One part is to be belt pulley and wheel hub at every corner of a four-wheel robot, 1,200 a year. z = 0 lies 5 mm outside the hull's side, z outward.

- Belt: HTD 5M, 605 mm long, 9 mm wide, at z 3.5 to 12.5, between equal pulleys at fixed centres of 182.5 mm.
- Bearings pressed in: ball, 37 mm outside, z 2.5 to 12.5; needle, 32 mm outside, z 22.75 to 38.75.
- Wheel: from z 15.5 outward, with a 44.4 mm bore and eight inward lobes of 4.3 mm radius on a 47 mm circle.
- Cap: sits on the hub's end at z 40, enters the needle bearing's seat by 1 mm, and has four M3 screws on a 38 mm circle. At the front corners it sits on the driven axle and turns the hub, with up to 5.5 N m before a clutch slips.

In a side blow the part lands on a fixed 50 mm flange at z -0.5. A landing puts 7 kN on the tread at z 40.5. The belt runs uncovered in mud and grit, and every gram counts.

The belt fixes the teeth: (605 - 2 x 182.5) / 5 = 48. That gives a rim of 75 mm, far larger than the bearings, so the part becomes a toothed rim and a 44 mm drum joined by a 3 mm web. It is turned from 6061-T6, the teeth, flutes and windows are milled, and it is hard anodised against grit. An 88 mm flange keeps the belt off the hull; the wheel bounds it on the other side.

Eight flutes, 3 mm deep, take the wheel's lobes, so the screws don't carry the drive from hub to wheel. At the front they do carry it from cap to hub: 5.5 N m at 19 mm radius is 290 N, or 72 N a screw, which is little for an M3. The flutes start at z 15.5. Over the 37 mm bearing seat they would leave only 0.5 mm of wall; over the needle bearing 3 mm remains. The M3 threads lie between the flutes.

A lip stops the needle bearing, and a shoulder with a snap ring holds the ball bearing both ways. The needle bearing's seat is 32 R7, 31.950 to 31.975 mm. 32 N7 suits a drawn cup in steel, but it is 0.017 mm wider, and in aluminium the cup may creep in it. The cap enters the same seat, so its designer is asked to turn the spigot 0.017 mm smaller too, to 31.923 mm at front and rear, which keeps its play of 0.04 mm. Eight windows lighten the web.

The model, in build123d:

```python
"""Pulley. Belt pulley and wheel hub in one, the same on all four corners."""

from functools import cache
from math import cos, pi, radians, sin
from build123d import *

BELT_PITCH = 5
PULLEY_TEETH = 48
PITCH = {2: 0.4, 2.5: 0.45, 3: 0.5, 4: 0.7, 5: 0.8, 6: 1}
LEAD = 0.5
MOUNT_THREAD = 9
SIDE_X = 72
WHEEL_X = 92.5
WHEEL_CELLS = 8
PULLEY_X, FLANGE_D, FLANGE_T, WEB_T, RIM_ID = 77, 88, 2, 3, 68
PULLEY_PD = PULLEY_TEETH * BELT_PITCH / pi
PULLEY_OD = PULLEY_PD - 1.14
TOOTH_R = 1.65
TOOTH_TIP_R = 0.48
TOOTH_DEPTH = 2.2
DRUM_D, DRUM_END_X, DRUM_BORE, DRUM_LIP, DRUM_RELIEF, DRUM_SEAT = 44, 117, 31.963, (29, 2), 34, 36.98  # the bores are 32 R7, for a drawn cup in aluminium, and 37 N7
WHEEL_FLANGE = 2  # as clamped between the drum's end and the cap
FLUTE_R, FLUTE_CIRCLE, WINDOW_CIRCLE, WINDOW_ARC = 4.5, 47, 56, 18
CAP_CIRCLE = 38
CAP_SPIGOT = WHEEL_FLANGE + 1
CAP_X = DRUM_END_X + WHEEL_FLANGE - CAP_SPIGOT
HUB_BEARING, HUB_BEARING_Z, NEEDLE, NEEDLE_RACE = (25, 37, 10), 7.5, (25, 32, 16), (20, 25, 16.5)  # 3805 2RS; HK2516 2RS on an inner ring LR
RACE_Z = CAP_X - SIDE_X - NEEDLE_RACE[2]
NEEDLE_Z, SPACER_Z = RACE_Z + (NEEDLE_RACE[2] - NEEDLE[2]) / 2, HUB_BEARING_Z + HUB_BEARING[2]
SNAP_RING = (34.4, 37.8)
CLIP_GROOVE = 1.3


def polar(r, angle):
    return r * cos(radians(angle)), r * sin(radians(angle))


def ring_of(d, count, start=0):
    return [polar(d / 2, start + 360 * k / count) for k in range(count)]


def outline(corners):
    """A sketch through (x, y) or (x, y, radius) corners."""
    with BuildSketch() as sketch:
        with BuildLine():
            Polyline([c[:2] for c in corners], close=True)
        make_face()
        for x, y, r in (c for c in corners if len(c) == 3):
            fillet(sketch.vertices().sort_by_distance((x, y, 0))[0], r)
    face = sketch.sketch.face()
    return Sketch([face if face.normal_at().Z > 0 else -face])


def spun(points):
    """The half section through (diameter, z) points, to revolve about Z."""
    return Plane.XZ * outline([(d / 2, z) for d, z in points])


def level(z):
    return Plane.XY.offset(z)


def spread(planes, spots):
    return [plane.location * Pos(*spot) for plane in (planes if isinstance(planes, list) else [planes]) for spot in spots]


def tapped(planes, spots, d, depth):
    """Blind tapped holes into the part that is being built, drilled two pitches deeper than the thread."""
    core, end = d - PITCH[d], depth + 2 * PITCH[d]
    hole = revolve(spun([(0, 0), (d, 0), (d, -depth), (core, -depth), (core, -end), (0, -end)]), mode=Mode.PRIVATE)
    with Locations(spread(planes, spots)):
        add(hole, mode=Mode.SUBTRACT)


PULLEY_W, DRUM_L = WHEEL_X - PULLEY_X, DRUM_END_X - PULLEY_X
TOOTH_CIRCLE = PULLEY_OD - 2 * (TOOTH_DEPTH - TOOTH_R)
CAP_SCREWS = ring_of(CAP_CIRCLE, 4)
BALL_SEAT = tuple(SIDE_X + z - PULLEY_X for z in (HUB_BEARING_Z, SPACER_Z))
SNAP_GROOVE = (SNAP_RING[1], BALL_SEAT[0] - CLIP_GROOVE, BALL_SEAT[0])


def pulley_section():
    (lip, thick), seat, shoulder = DRUM_LIP, SIDE_X + NEEDLE_Z - PULLEY_X, BALL_SEAT[1]
    return [(DRUM_SEAT, 0.3), (DRUM_SEAT + 0.6, 0), (FLANGE_D - 1, 0), (FLANGE_D, LEAD), (FLANGE_D, FLANGE_T - LEAD), (FLANGE_D - 1, FLANGE_T), (PULLEY_OD, FLANGE_T),
            (PULLEY_OD, PULLEY_W - LEAD), (PULLEY_OD - 1, PULLEY_W), (DRUM_D, PULLEY_W), (DRUM_D, DRUM_L - LEAD), (DRUM_D - 1, DRUM_L), (DRUM_BORE + 0.6, DRUM_L),
            (DRUM_BORE, DRUM_L - LEAD), (DRUM_BORE, seat), (lip, seat), (lip, seat - thick), (DRUM_RELIEF, seat - thick - (DRUM_RELIEF - lip) / 2), (DRUM_RELIEF, shoulder), (DRUM_SEAT, shoulder)]


def pulley_window():
    """One of the windows in the web."""
    with BuildSketch() as window:
        with PolarLocations(WINDOW_CIRCLE / 2, 1, 180 / WHEEL_CELLS):
            SlotCenterToCenter(WINDOW_CIRCLE * sin(radians(WINDOW_ARC / 2)), 2 * FLUTE_R, rotation=90)
    return window.sketch


@cache
def pulley_teeth():
    """Round grooves whose mouths flare over rounded tips."""
    with BuildSketch() as toothed:
        Circle(PULLEY_OD / 2)
        with PolarLocations(TOOTH_CIRCLE / 2, PULLEY_TEETH):
            Circle(TOOTH_R, mode=Mode.SUBTRACT)
        fillet(toothed.vertices().filter_by(lambda corner: corner.center().length > TOOTH_CIRCLE / 2), TOOTH_TIP_R)
    return toothed.sketch


def groove(d, z0, z1, beyond):
    revolve(spun([(d, z0), (beyond, z0), (beyond, z1), (d, z1)]), mode=Mode.SUBTRACT)


with BuildPart() as pulley:
    revolve(spun(pulley_section()))
    with BuildSketch(level(WEB_T)):
        Circle(RIM_ID / 2)
        Circle(DRUM_D / 2, mode=Mode.SUBTRACT)
    extrude(amount=PULLEY_W, mode=Mode.SUBTRACT)
    with BuildSketch(level(FLANGE_T)):
        Circle(FLANGE_D / 2)
        add(pulley_teeth(), mode=Mode.SUBTRACT)
    extrude(amount=PULLEY_W, mode=Mode.SUBTRACT)
    with BuildSketch():
        with PolarLocations(0, WHEEL_CELLS):
            add(pulley_window())
    extrude(amount=WEB_T, mode=Mode.SUBTRACT)
    with BuildSketch(level(PULLEY_W)):  # flutes for the wheel's lobes; they end short of the ball bearing
        with PolarLocations(FLUTE_CIRCLE / 2, WHEEL_CELLS, 180 / WHEEL_CELLS):
            Circle(FLUTE_R)
    extrude(amount=DRUM_L, mode=Mode.SUBTRACT)
    groove(*SNAP_GROOVE, DRUM_RELIEF)
    tapped(level(DRUM_L), CAP_SCREWS, 3, MOUNT_THREAD)

result = pulley.part
```
